- One of the two long bottom members of a hydraulic power unit's frame. The frame's posts stand on them.
- Length of the frame: 1500 mm. Posts of 60 × 60 mm square tube stand on the sill at both ends.
- Cross members, 100 mm high, are welded between the two sills. They carry the tank and the motor; the tank's side rises 5 mm clear of the sill's inner face.
- The sill lies on a concrete plinth and is held by two M16 studs, 120 mm from each end.
- The unit weighs about 1.5 t with oil, half of it on each sill. A crane lifts it by the roof, so the load then hangs from the posts.
- Outdoors, painted, in rain and dust.
- 80 a year.

On the plinth the sill is supported all along. The hard moment is the lift, when it hangs from its end posts, 1440 mm apart, with 7.4 kN on it. Taking that as one load in the middle gives 2.7 kN·m.

A hollow section 60 wide and 100 high with a 4 mm wall has a section modulus of about 30,500 mm³ when it stands on edge, so it bends at about 87 MPa. Its width matches the posts, and its height the cross members, so the frame's joints come out flush and can be welded without packing.

The rest is a saw cut at 1500 mm and two 17.5 mm holes, drilled straight through from top to bottom for the studs. They sit 120 mm from the ends, clear of the posts, so a spanner reaches the nuts. S355 section welds well and needs only paint.

CAD program (OpenSCAD, mm):

```openscad
// Sill, drawn on end: its length runs along Z from one end, its height along Y with the top at +Y, and the origin is the middle of the section.

$fn = 96;

eps = 0.1;

UNIT_L = 1500;
TUBE = 60;
TUBE_WALL = 4;
SILL_H = 100;
SILL_STUDS = [120, UNIT_L - 120];  // for M16 studs in the plinth
CLEARANCE_16 = 17.5;

module rounded_rectangle(width, depth, r) {
    offset(r = r)
        square([width - 2 * r, depth - 2 * r], center = true);
}

module tube(width, depth, length) {
    linear_extrude(height = length)
        difference() {
            rounded_rectangle(width, depth, 2 * TUBE_WALL);
            rounded_rectangle(width - 2 * TUBE_WALL, depth - 2 * TUBE_WALL, TUBE_WALL);
        }
}

difference() {
    tube(TUBE, SILL_H, UNIT_L);
    for (z = SILL_STUDS)
        translate([0, 0, z])
            rotate([90, 0, 0])
                cylinder(d = CLEARANCE_16, h = SILL_H + 2 * eps, center = true);
}
```
